A robot joint reads its output angle from a magnet ring, 12 x 15 x 2 mm, that has to turn with a slow 10 mm tube. This part joins the two. The tube has an 11 mm shoulder, our datum, and the ring should lie from there to 2 mm behind it, beside a sensor on the circuit board, which is centred 9.5 mm off the axis and reaches from 0.4 mm in front of the datum to 0.5 mm behind it.

From 1.6 mm on, the fixed cover leaves a 16.4 mm bore round it, and a seal begins at 5.2 mm. The ring goes on after the board, is set to an angle, and must come off again before the board can. The load is next to nothing, but the field mustn't be disturbed. 1,500 a year.

A magnet can't be clamped on a tube directly, so it is bonded to a small sleeve that can. The sleeve is aluminium, which leaves the field alone, and is turned with stop face, bore and magnet seat in one chucking, so the ring runs true past its sensor.

The front 2 mm is 11.97 across and takes the magnet. The wall there is under 1 mm, too thin for a thread. Behind it the sleeve grows to 15, level with the magnet, which gives the ring a shoulder and leaves 2.5 mm of wall for an M1.6 set screw. A 2.5 mm screw ends flush with the outside, so nothing sweeps the cover. It is of austenitic stainless steel, because plain steel 0.6 mm behind the magnet would draw its field.

The bore is 10.03 and slides on the tube up to its shoulder. One screw is enough for so little torque, and it allows setting and removal. At 4.8 mm long the sleeve stops 0.4 short of the seal.

CAD program (CadQuery, mm):

```python
"""Encoder carrier."""

import cadquery as cq

BREAK = 0.2  # chamfer of small edges
PILOT_PLAY = 0.03  # comes off the magnet's seat, and is added to the bore
M16 = 1.6
REAR_SEAL = (10, 14, 2)
OUTPUT_MAGNET = (12, 15, 2)
ENCODER_BOSS_L = 2.8
SET_SCREW_ANGLE = 90
SET_SCREW_Z = OUTPUT_MAGNET[2] + ENCODER_BOSS_L / 2

set_screw_hole = (
    cq.Workplane("YZ", origin=(0, 0, SET_SCREW_Z))
    .circle(M16 / 2)
    .extrude(OUTPUT_MAGNET[1])
    .rotate((0, 0, 0), (0, 0, 1), SET_SCREW_ANGLE)
)

carrier = (
    cq.Workplane("XY")
    .circle((OUTPUT_MAGNET[0] - PILOT_PLAY) / 2)
    .extrude(OUTPUT_MAGNET[2])
    .faces(">Z")
    .workplane()
    .circle(OUTPUT_MAGNET[1] / 2)
    .extrude(ENCODER_BOSS_L)
    .faces(">Z")
    .workplane()
    .hole(REAR_SEAL[0] + PILOT_PLAY)
    .faces("<Z or >Z")
    .edges()
    .chamfer(BREAK)
    .cut(set_screw_hole)
)

result = carrier
```
